- One of two blades of a small drone's propeller that turns anticlockwise from above.
- Datum: the blade's pivot, x outward along the span, z up. The rotor's axis is at x = -7.3 mm.
- Pivot: a Ø2 mm rivet in a hub gap 2.8 mm high. The hub's web stands 3.2 mm behind the pivot. The blade swings freely to fold.
- The tip must stay within 77 mm of the rotor's axis; another rotor passes close by.
- A soft bumper is moulded over the tip and leading corner afterwards, and must not fly off.
- Thrust per blade: 0.31 N at 6,500 rpm in hover, 0.9 N at 11,000 rpm at most.
- Outdoors, 0 to 40 °C.
- 2,000,000 a year.

A blade this thin must be stiff and repeatable, so I mould it in glass-filled nylon, parted on the camber line.

The twist gives about 71 mm of pitch from half span outward: 16.5° at 38 mm radius, 10° at 64. The chord peaks near 16 mm at 38 mm radius and narrows toward the tip. Thickness falls from 2 to 0.9 mm; only the round nose and the last 1.2 mm run down to 0.2 mm edges, so that the mould fills.

At 11,000 rpm some 1.1 g at 42 mm radius pulls with 61 N. The eye has (5.8 - 2.2) × 2.6 = 9.4 mm², so 6.5 MPa. Thrust bends the blade hardest where it leaves the root, at 10 mm radius: about 40 N mm on some 1.6 mm³, or 25 MPa.

The root is 2.6 mm high, with 0.1 mm free above and below. Its heel has a flat 0.5 mm deep for the gate, whose stub then clears the hub. A dovetail at the tip holds the bumper against the spin.

CAD program (build123d, mm):

```python
"""Blade anticlockwise."""

import functools
import math
from bisect import bisect
from build123d import *

PROP_R, PIVOT_R, HUB_W = 76, 7.3, 6.2
BLADE_ROOT_T = 2.6
BLADE_ROWS = [(8.6, 2.2, -2.2, 3, 2), (13, 3.1, -3, 11, 1.8), (21, 4.8, -5.5, 19, 1.4), (29, 5.6, -8.2, 19.5, 1.2), (38, 5.9, -10, 16.5, 1.1), (51, 5.6, -9.3, 12.5, 1), (64, 4.5, -7.2, 10, 0.95), (PROP_R - 0.3, 3.1, -3.9, 8.5, 0.9)]
BLADE_EDGE, BLADE_NOSE, BLADE_TAPER = 0.2, 0.6, 1.2  # both edges, and the widths of the round nose and of the taper to the trailing edge
CHORD_STEPS = (0, 0.025, 0.065, 0.18, 0.34, 0.55, 0.74, 0.87, 0.945, 1)  # about where the points of a section lie
BLADE_WEB = 0.9  # between nose and taper a blade is no thinner than the shop moulds
BLADE_ROOT_R, BLADE_FLAT = HUB_W / 2 - 0.2, 0.5  # a flat on the root's heel keeps the gate's stub off the hub
TIP_BAND, TIP_RUN = 2.3, 6.5  # soft bumper round the tip and the leading corner


def slope(degrees):
    return math.tan(math.radians(degrees))


def fitted(corners):
    """Each corner's point, the ways to its neighbours, and its radius, made smaller where a side is too short for it."""
    points, count = [Vector(c[0], c[1]) for c in corners], len(corners)
    ways = [((points[k - 1] - p).normalized(), (points[(k + 1) % count] - p).normalized()) for k, p in enumerate(points)]
    tangents = [slope(u.get_angle(v) / 2) for u, v in ways]
    backs = [(c[2] if len(c) > 2 else 0) / t for c, t in zip(corners, tangents)]
    shares = [min(1, 0.94 * (points[(k + 1) % count] - points[k]).length / (backs[k] + backs[(k + 1) % count] + 1e-9)) for k in range(count)]
    return [(p, u, v, b * t * min(shares[k - 1], shares[k]), t) for k, (p, (u, v), b, t) in enumerate(zip(points, ways, backs, tangents))]


def outline(corners, place=Vector):
    """A closed wire of lines and arcs."""
    edges, ends, at = [], [], lambda p: place(p.X, p.Y)
    for p, u, v, radius, tangent in fitted(corners):
        a, b = p + u * (radius / tangent), p + v * (radius / tangent)
        ends.append((a, p + (u + v).normalized() * (radius * (math.hypot(1, 1 / tangent) - 1)) if radius else None, b))
    for k, (a, middle, b) in enumerate(ends):
        if middle is not None:
            edges.append(Edge.make_three_point_arc(at(a), at(middle), at(b)))
        edges.append(Edge.make_line(at(b), at(ends[(k + 1) % len(ends)][0])))
    return Wire(edges)


def normals(corners):
    """The outward normal of the side that starts at each corner."""
    sides = list(zip(corners, corners[1:] + corners[:1]))
    hand = math.copysign(1, sum(a[0] * b[1] - a[1] * b[0] for a, b in sides))
    return [Vector(b[1] - a[1], a[0] - b[0]).normalized() * hand for a, b in sides]


def inset(corners, gaps):
    """The outline with each side moved inward."""
    gaps = gaps if isinstance(gaps, list) else [gaps] * len(corners)
    out, ns = [], normals(corners)
    for k, (p, _, _, radius, _) in enumerate(fitted(corners)):
        m, n, g, h = ns[k - 1], ns[k], gaps[k - 1], gaps[k]
        turn = m.X * n.Y - m.Y * n.X
        out.append((p.X - (g * n.Y - h * m.Y) / turn, p.Y - (h * m.X - g * n.X) / turn, radius and max(radius - math.copysign(1, (Vector(corners[k][:2]) - Vector(corners[k - 1][:2])).dot(n)) * (g + h) / 2, 0.2)))
    return out


def sketch(corners, height=0, plane=Plane.XY):
    return Face(outline(corners, lambda a, b: plane.from_local_coords((a, b, height))))


def stack(layers, plane=Plane.XY):
    """A body with straight sides through (height, corners) layers."""
    return Solid.make_loft([sketch(corners, height, plane).outer_wire() for height, corners in layers], ruled=True)


def prism(corners, start, end, draft=0, plane=Plane.XY):
    """An extrusion that narrows from start to end by its draft."""
    if draft:
        return stack([(start, corners), (end, inset(corners, abs(end - start) * slope(draft)))], plane)
    return Solid.extrude(sketch(corners, start, plane), plane.z_dir * (end - start))


def block(x0, x1, y0, y1, z0, z1):
    return Solid.make_box(x1 - x0, y1 - y0, z1 - z0, Plane((x0, y0, z0)))


def between(rows, station):
    """The row at that station, on curves that pass through the given rows and never overshoot them."""
    k = min(max(bisect([r[0] for r in rows], station) - 1, 0), len(rows) - 2)
    rate = lambda i, j: (rows[i + 1][j] - rows[i][j]) / (rows[i + 1][0] - rows[i][0])
    eased = lambda p, q: 2 * p * q / (p + q) if p * q > 0 else 0
    lean = lambda i, j: eased(rate(max(i - 1, 0), j), rate(min(i, len(rows) - 2), j))
    h = rows[k + 1][0] - rows[k][0]
    t = (station - rows[k][0]) / h
    return (station, *((1 + 2 * t) * (1 - t) ** 2 * rows[k][j] + t * (1 - t) ** 2 * h * lean(k, j) + t * t * (3 - 2 * t) * rows[k + 1][j] + t * t * (t - 1) * h * lean(k + 1, j) for j in range(1, len(rows[0]))))


def cut(*solids):
    add(list(solids), mode=Mode.SUBTRACT)


RIVET_D = 2


def camber_line(radius):
    """(y, z, half thickness) from the leading to the trailing edge."""
    _, lead, trail, pitch, thick = between(BLADE_ROWS, radius)
    front, back, web = lead - BLADE_NOSE, trail + BLADE_TAPER, max(BLADE_WEB, thick - 0.55)
    nose = [(lead - BLADE_NOSE * share, BLADE_EDGE + (web - BLADE_EDGE) * full) for share, full in ((0, 0), (0.35, 0.65))]
    belly = [(front + (back - front) * share, web + (thick - web) * full) for share, full in ((0, 0), (0.12, 0.65), (0.32, 1), (0.58, 0.8), (0.82, 0.35), (1, 0))]
    taper = [(trail + BLADE_TAPER * share, BLADE_EDGE + (web - BLADE_EDGE) * full) for share, full in ((0.45, 0.6), (0, 0))]
    camber = lambda y: 0.035 * (lead - trail) * (math.sin(math.pi * (lead - y) / (lead - trail)) - 0.8)
    return [(y, y * slope(pitch) + camber(y), t / 2) for y, t in nose + belly + taper]


def blade_stations(count=14):
    return [BLADE_ROWS[0][0] + (BLADE_ROWS[-1][0] - BLADE_ROWS[0][0]) * k / (count - 1) for k in range(count)]


@functools.cache
def aerofoil():
    """A blade that turns anticlockwise, seen from above: origin on its pivot, span along x."""
    wires = []
    for radius in blade_stations():
        upper, lower = ([Vector(radius - PIVOT_R, y, z + side * half) for y, z, half in camber_line(radius)] for side in (1, -1))
        spline = lambda points: Edge.make_spline(points, parameters=list(CHORD_STEPS))
        wires.append(Wire([spline(upper), Edge.make_line(upper[-1], lower[-1]), spline(lower), Edge.make_line(lower[0], upper[0])]))
    return Solid.make_loft(wires)


def tip_zone():
    end = BLADE_ROWS[-1][0] - PIVOT_R
    band = end - TIP_BAND
    key = [(band, -0.7, 0.2), (band - 1.3, -0.2, 0.3), (band - 1.3, -2.9, 0.3), (band, -2.4, 0.2)]  # a dovetail holds the tip against the spin
    return prism([(band, -9), (end + 3, -9), (end + 3, 9), (end - TIP_RUN, 9), (end - TIP_RUN, 1.7, 0.5), (band, 1.2, 0.8), *key], -9, 9)


with BuildPart() as blade:
    add(aerofoil())
    cut(tip_zone())
    Cylinder(BLADE_ROOT_R, BLADE_ROOT_T)
    cut(block(-HUB_W, BLADE_FLAT - BLADE_ROOT_R, -HUB_W, HUB_W, -BLADE_ROOT_T, BLADE_ROOT_T))
    Cylinder(RIVET_D / 2 + 0.1, 2 * BLADE_ROOT_T, mode=Mode.SUBTRACT)

result = blade.part
```
